This is the foot of a floor-mounted robot arm, and 300 are needed a year. It stands on a steel plate with four M20 anchors on a 376 mm square and two 16 mm pins 608 mm apart on the diagonal. Measured from the floor, a bearing ring sits at 215 mm, with a 356 mm spigot and sixteen M12 screws on a 402 mm circle; its inner screws, on a 220 mm circle, are tightened from below. Behind the axis, a 310 × 156 mm connector panel stands upright at 370 mm, and a stop lever pivots at 326 mm, 243 mm up, and takes 31 kN sideways at its tip. The arm tilts the base with an estimated 13.4 kN m and turns it with 7.75 kN m. Nine leads loop inside, amid dust and splashed water.

The base must be stiff, hollow and open at both ends, with a box and a stop block on one side. Ductile iron, sand-cast round one core, gives that in one piece.

The barrel widens from 426 mm at the top toward the floor. Tilting across the diagonal pulls one anchor with at most 13.4/0.53 = 25 kN, well within an M20. The feet are 37 mm thick at the anchors, and six 16 mm ribs lead into them; at the rear, the connector box does the work of two more. Only four 110 mm pads touch the plate, so the feet are milled only there.

A 250 mm floor opening lets a driver reach the screws on the 220 mm circle, and a cover sunk in a milled recess closes it. Two ears, 58 mm apart, end the lever's swing and take its force straight into the casting. Inside the box, two ribs carry the clamp that keeps twist and pull off the panel.

CAD program (CadQuery, mm):

```python
"""Base."""

import math
import cadquery as cq

PITCH = {3: 0.5, 4: 0.7, 5: 0.8, 6: 1, 8: 1.25, 10: 1.5, 12: 1.75, 16: 2, 20: 2.5}
TAP_DRILL = {3: 2.5, 4: 3.3, 5: 4.2, 6: 5, 8: 6.8, 10: 8.5, 12: 10.2, 16: 14, 20: 17.5}
CENTRE = ((0, 0),)


def polar(radius, angle, x=0, y=0):
    return x + radius * math.cos(math.radians(angle)), y + radius * math.sin(math.radians(angle))


def ring(d, count, start=0):
    return tuple(polar(d / 2, start + 360 * k / count) for k in range(count))


def corners(length, width, x=0, y=0):
    return tuple((x + i * length / 2, y + j * width / 2) for i, j in ((1, 1), (-1, 1), (-1, -1), (1, -1)))


def both_sides(half):
    """A list of (x, y, ...) followed by its mirror image in y, so that it closes an outline."""
    return (*half, *((x, -y, *rest) for x, y, *rest in reversed(half) if y))


def plane(origin, x, z):
    return cq.Plane(origin=origin, xDir=x, normal=z)


NX = (-1, 0, 0)
PX = (1, 0, 0)
PY = (0, 1, 0)
NY = (0, -1, 0)
STOCK = 3  # on cast faces that are machined
PRINT = 40  # length of core prints
LEAD_IN = 1
GASKET_GAP = 1.2
PLUG_D = 10
PLUG_PITCH = 1
GLAND_WIDTH, GLAND_STEP = 3.5, 5  # of a radial O-ring's groove: along the axis, and on the diameter
BASE_TOP = 215
FLOOR_GAP, BASE_FLOOR = 4, 18
BASE_BARREL = ((233.5, -22), (216, 165, 200), (213, BASE_TOP + STOCK))  # radius, height, blend
BASE_SPIGOT_D = 356
BASE_ROOM = ((208, BASE_FLOOR, 12), (194, 158, 20), (BASE_SPIGOT_D / 2 - STOCK, 186, 10))
ANCHOR_SQUARE, ANCHOR_D, ANCHOR_PAD_D = 376, 22, 110
FOOT_TOP, FOOT_PLAN = 37, both_sides(((175, -86), (270, -83, 30), (324, -29, 10)))  # x along the diagonal
BASE_BEAD = (478, 13)  # round the foot of the barrel: diameter and top
RIB_OFFSET, RIB_THICK = 70, 16
RIB_SHAPE = ((170, -10), (262, -10), (211, 166, 8), (170, 172))
PANEL_FACE, BOX_TOP = -370, 160
BOX_PLAN = both_sides(((PANEL_FACE - STOCK - 2, -158, 7), (-317, -158, 10), (-273, -114, 10), (-150, -114)))
BOX_ROOM = both_sides(((PANEL_FACE + 14, -141, 6), (-323, -141, 10), (-280, -98, 10), (-120, -98)))
BOX_WALL, BOX_MOUTH = 14, (268, 116)
PLINTH = (-364, 170, 150)  # rear end, top, width
STOP_BLOCK = ((-350, -180, 200), (-350, -269, 240), (-306, -270, 265))  # its three steps: rear, front and top
STOP_BLOCK_WIDTH, STOP_GAP, EAR_LEAN = 106, 58, 24
STOP_BLOCK_ROOM = ((-334, 140), (-220, 140), (-220, 184, 6), (-284, 184, 6), (-284, 226, 6), (-308, 226, 6), (-308, 200, 6), (-334, 200, 6))
LEVER_PIVOT, LEVER_SEAT = -326, 243
LEVER_BOSS_D = 42
LEVER_THICK = 22
LEVER_SLOT = (110, STOP_GAP, 10, LEVER_PIVOT + 20)
PIVOT_D, PIVOT_HEAD, PIVOT_SPIGOT = 28, (40, 9), 8
PIVOT_TOP = LEVER_SEAT + LEVER_THICK + 0.5 + PIVOT_HEAD[1]
ANCHOR_POINTS = corners(ANCHOR_SQUARE, ANCHOR_SQUARE)
FLOOR_OPENING, BASE_COVER_D = 250, 288
BASE_COVER_SEAT, BASE_COVER_RECESS = FLOOR_GAP + 4, BASE_COVER_D + 2
HARNESS_CLAMP, HARNESS_CLAMP_HOLES = plane((-232, 0, 70), NY, NX), (130, 32)
CLAMP_RIB_GAP = 114
RING_TOP = 280
RING_BOTTOM = 180
RING_BOSSES = 16
RING_BOLT_CIRCLE = 402
PANEL_SIZE, PANEL_THICK = (310, 156), 4
PANEL = plane((PANEL_FACE - GASKET_GAP, 0, (BOX_TOP + FLOOR_GAP) / 2), NY, NX)
EARTH = plane((-338, 80, 33), PY, NX)  # on a boss in the base
LUG_THICK = 1
RING_POINTS = ring(RING_BOLT_CIRCLE, RING_BOSSES, -90 + 180 / RING_BOSSES)
DOWEL = (10, 24)


def outline(points, at="XY", level=0):
    """A closed wire through corners (x, y) or (x, y, radius), in one level of a plane."""
    path = cq.Workplane(at).workplane(offset=level)
    spots = [cq.Vector(p[0], p[1]) for p in points]
    for k, (here, point) in enumerate(zip(spots, points)):
        radius = point[2] if len(point) > 2 else 0
        if not radius:
            path = path.lineTo(here.x, here.y) if k else path.moveTo(here.x, here.y)
            continue
        back, ahead = (spots[k - 1] - here).normalized(), (spots[(k + 1) % len(spots)] - here).normalized()
        half = back.getAngle(ahead) / 2
        a, b = here + back * (radius / math.tan(half)), here + ahead * (radius / math.tan(half))
        middle = here + (back + ahead).normalized() * (radius / math.sin(half) - radius)
        path = path.lineTo(a.x, a.y) if k else path.moveTo(a.x, a.y)
        path = path.threePointArc((middle.x, middle.y), (b.x, b.y))
    return path.close()


def oblong(length, width, radius=0, x=0, y=0):
    return [(*p, radius) for p in corners(length, width, x, y)]


def turned(profile):
    """Revolves corners (radius, z) or (radius, z, blend) about z."""
    return outline(profile, "XZ").revolve(360, (0, 0, 0), (0, 1, 0))


def narrowed(d, start, end, draft=2):
    """The radius at level end of a round boss that has diameter d at level start."""
    return d / 2 - abs(end - start) * math.tan(math.radians(draft))


def pads(points, d, start, end):
    """Round cast bosses that narrow toward their ends."""
    pad = turned([(0, start), (d / 2, start), (narrowed(d, start, end), end), (0, end)]).val()
    return cq.Workplane("XY").pushPoints(points).eachpoint(lambda loc: pad.moved(loc), True)


def bore(d, mouth, floor):
    """A machined seat with a lead-in at its mouth."""
    r = d / 2
    return turned([(0, mouth), (r + LEAD_IN, mouth), (r, mouth - LEAD_IN), (r, floor), (0, floor)])


def drill(at, points, start, end, d, kind="drill", fine=0):
    """Cutters for like holes along the z of a plane, at full diameter from level start to level end, each with its drill's point."""
    way, depth, r = math.copysign(1, end - start), abs(end - start), d / 2
    steps = [(0, -STOCK), (r, -STOCK)]
    if kind == "tap":
        tip, drill_depth = (d - fine if fine else TAP_DRILL[d]) / 2, depth + 2 * (fine or PITCH[d])
        steps += [(r, depth), (tip, depth)]
    elif kind == "ream":
        tip, drill_depth = (d - (0.2 if d <= 13 else 0.5)) / 2, depth + 1
        steps += [(r, drill_depth)]
    else:
        tip, drill_depth = r, depth
    steps += [(tip, drill_depth), (0, drill_depth + 0.6 * tip)]
    cutter = turned([(x, start + way * z) for x, z in steps]).val()
    return cq.Workplane(at).pushPoints(points).eachpoint(lambda loc: cutter.moved(loc), True)


def rounded_prism(points, start, end, radius, draft):
    """A boss whose end has rounded edges, ready to be added."""
    return outline(points, level=start).extrude(end - start, taper=draft).faces(">Z").edges().fillet(radius)


def blend(part, feature, radius, above=-math.inf):
    """Adds a feature, and rounds the corners where it meets the part."""
    before = cq.Compound.makeCompound(part.edges().vals() + feature.edges().vals())

    def is_new(edge):
        spot = cq.Vertex.makeVertex(*edge.positionAt(0.37).toTuple())
        return edge.positionAt(0.5).z > above and before.distance(spot) > 1e-3

    return part.union(feature).edges().filter(is_new).fillet(radius)


def turn(part, angle):
    return part.rotate((0, 0, 0), (0, 0, 1), angle).val()


def rounded_rib(offset):
    low = RIB_SHAPE[0][1]
    return (
        cq.Workplane("XY", origin=(200, offset, low))
        .rect(200, RIB_THICK)
        .extrude(BASE_TOP - low, taper=1)
        .intersect(outline(RIB_SHAPE, "XZ", -100).extrude(200))
        .edges("not |Y")
        .filter(lambda e: e.Center().x > RIB_SHAPE[0][0] + 1 and e.Center().z > 0)
        .fillet(4)
    )


def stop_ears():
    """The top step of the stop block, whose rear leans forward."""
    rear, front, top = STOP_BLOCK[-1]
    ends = ((PLINTH[1] - 5, rear - EAR_LEAN, STOP_BLOCK_WIDTH - 1), (top, rear, STOP_BLOCK_WIDTH - 4.5))
    wires = [outline(oblong(front - back - 2, width, 7, (front + back) / 2), level=z).val() for z, back, width in ends]
    return cq.Workplane(obj=cq.Solid.makeLoft(wires, True)).faces(">Z").edges().fillet(3)


def stop_block():
    """On the connector box: the seat of the J1 stop lever, and the two ears that end its swing."""
    block = rounded_prism(oblong(200, PLINTH[2], 10, PLINTH[0] + 100), BOX_TOP - 10, PLINTH[1], 3, draft=2)
    for k, (rear, front, top) in enumerate(STOP_BLOCK[:-1]):
        step = oblong(front - rear - k, STOP_BLOCK_WIDTH - k / 2, 7, (front + rear) / 2)
        block = blend(block, rounded_prism(step, PLINTH[1] - 5, top, 3, draft=1), 3)
    block = blend(block, stop_ears(), 3)
    return block.union(pads(((LEVER_PIVOT, 0),), LEVER_BOSS_D, LEVER_SEAT - 6, LEVER_SEAT + STOCK))


def base_skin():
    low = RIB_SHAPE[0][1]
    base = turned([(0, BASE_BARREL[0][1]), *BASE_BARREL, (0, BASE_TOP + STOCK)])
    # Each foot has two ribs; at the rear the connector box stands for the inner ones
    ribs = [turn(rounded_rib(side * RIB_OFFSET), angle) for angle in (45, 135, 225, 315) for side in (-1, 1) if angle + side * 45 != 180]
    base = blend(base, cq.Workplane("XY").newObject(ribs), 3)
    base = blend(base, rounded_prism(BOX_PLAN, low, BOX_TOP, 3.5, draft=1), 6)
    foot = rounded_prism(FOOT_PLAN, low, FOOT_TOP, 4, draft=2)
    feet = [turn(foot, angle) for angle in (45, 135, 225, 315)]
    base = blend(base, cq.Workplane("XY").newObject(feet), 2.5, above=FOOT_TOP - 0.01)
    bead_d, bead_top = BASE_BEAD
    return (
        base.union(turned([(0, low), (bead_d / 2, low), (narrowed(bead_d, low, bead_top), bead_top, 4), (0, bead_top)]))
        .union(stop_block())
        .cut(cq.Workplane("XY", origin=(0, 0, FLOOR_GAP)).rect(1000, 1000).extrude(-50))
        .union(pads(ANCHOR_POINTS, ANCHOR_PAD_D, FLOOR_GAP, -STOCK))
    )


def base_rooms():
    top = BASE_TOP + STOCK + PRINT
    opening = ((0, -PRINT), (FLOOR_OPENING / 2 - 3, -PRINT), (FLOOR_OPENING / 2, FLOOR_GAP), (FLOOR_OPENING / 2, BASE_FLOOR))
    clamp_sides = [(side * (CLAMP_RIB_GAP / 2 + 30), 0) for side in (1, -1)]
    return (
        turned([*opening, *BASE_ROOM, (BASE_ROOM[-1][0], BASE_TOP + STOCK), (BASE_ROOM[-1][0] - 3, top), (0, top)])
        .union(outline(BOX_ROOM, level=BASE_FLOOR).extrude(BOX_TOP - BOX_WALL - BASE_FLOOR))
        .union(outline(oblong(*BOX_MOUTH, 12), PANEL, -BOX_WALL - 5).extrude(BOX_WALL + 5 + PRINT))
        .union(outline(STOP_BLOCK_ROOM, "XZ", 16 - STOP_BLOCK_WIDTH / 2).extrude(STOP_BLOCK_WIDTH - 32))
        .cut(outline(oblong(20, 34, 8, y=7), EARTH, -20).extrude(20))
        .cut(cq.Workplane(HARNESS_CLAMP).pushPoints(clamp_sides).rect(60, 2 * BOX_TOP).extrude(-BOX_WALL))
    )


BASE_HOLES = (
    drill("XY", ANCHOR_POINTS, FOOT_TOP, -STOCK - 1, ANCHOR_D),
    drill("XY", ring(320, 8, 22.5), FLOOR_GAP, BASE_FLOOR + 3, PLUG_D, "tap", PLUG_PITCH),  # for milling, then plugged
    drill("XY", RING_POINTS, BASE_TOP, RING_TOP - 90 - 2 * PITCH[12], 12, "tap"),
    drill("XY", ((LEVER_PIVOT, 0),), LEVER_SEAT - PIVOT_SPIGOT, PIVOT_TOP - 12 - 50 - 2 * PITCH[12], 12, "tap"),
    drill(PANEL, both_sides(((-145, -68), (0, -68), (145, -68))), -GASKET_GAP, PANEL_THICK - 16 - 2 * PITCH[6], 6, "tap"),
    drill(EARTH, CENTRE, 0, 2 * LUG_THICK - 8 - 2 * PITCH[5], 5, "tap"),
    drill(HARNESS_CLAMP, corners(*HARNESS_CLAMP_HOLES), 0, -BOX_WALL - 2.5 * PITCH[5], 5, "tap"),
    drill("XY", ring(270, 12), BASE_COVER_SEAT, BASE_FLOOR + 2.5 * PITCH[5], 5, "tap"),
    drill("XY", ring(396, 1), BASE_TOP, BASE_TOP - (DOWEL[1] + 1) / 2, DOWEL[0], "ream"),
    drill("XY", ring(608, 2, 45), FOOT_TOP, -2, 16, "ream"),  # for two pins in the floor plate
    drill(plane((0, 0, 125), PX, PY), CENTRE, 219.5, 194, PLUG_D, "tap", PLUG_PITCH),  # drain outlet
)

base = (
    base_skin()
    .cut(base_rooms())
    .cut(cq.Workplane("XY").pushPoints(ANCHOR_POINTS).circle(ANCHOR_PAD_D / 2 + 5).extrude(-STOCK - 1))
    .cut(cq.Workplane("XY").circle(BASE_COVER_RECESS / 2).extrude(BASE_COVER_SEAT))
    .cut(cq.Workplane("XY", origin=(0, 0, BASE_TOP)).circle(BASE_BARREL[-1][0] + 5).extrude(STOCK + 1))
    .cut(bore(BASE_SPIGOT_D, BASE_TOP, RING_BOTTOM - 10))
    .cut(bore(BASE_SPIGOT_D + GLAND_STEP, BASE_TOP, BASE_TOP - GLAND_WIDTH))
    .cut(outline(oblong(PANEL_SIZE[0] + 20, PANEL_SIZE[1] + 20), PANEL, -GASKET_GAP).extrude(GASKET_GAP + 2 * STOCK))
    .cut(outline(oblong(*LEVER_SLOT), level=LEVER_SEAT).extrude(PIVOT_TOP - LEVER_SEAT))
    .cut(bore(PIVOT_D, LEVER_SEAT, LEVER_SEAT - PIVOT_SPIGOT).translate((LEVER_PIVOT, 0, 0)))
)
for holes in BASE_HOLES:
    base = base.cut(holes)

result = base
```
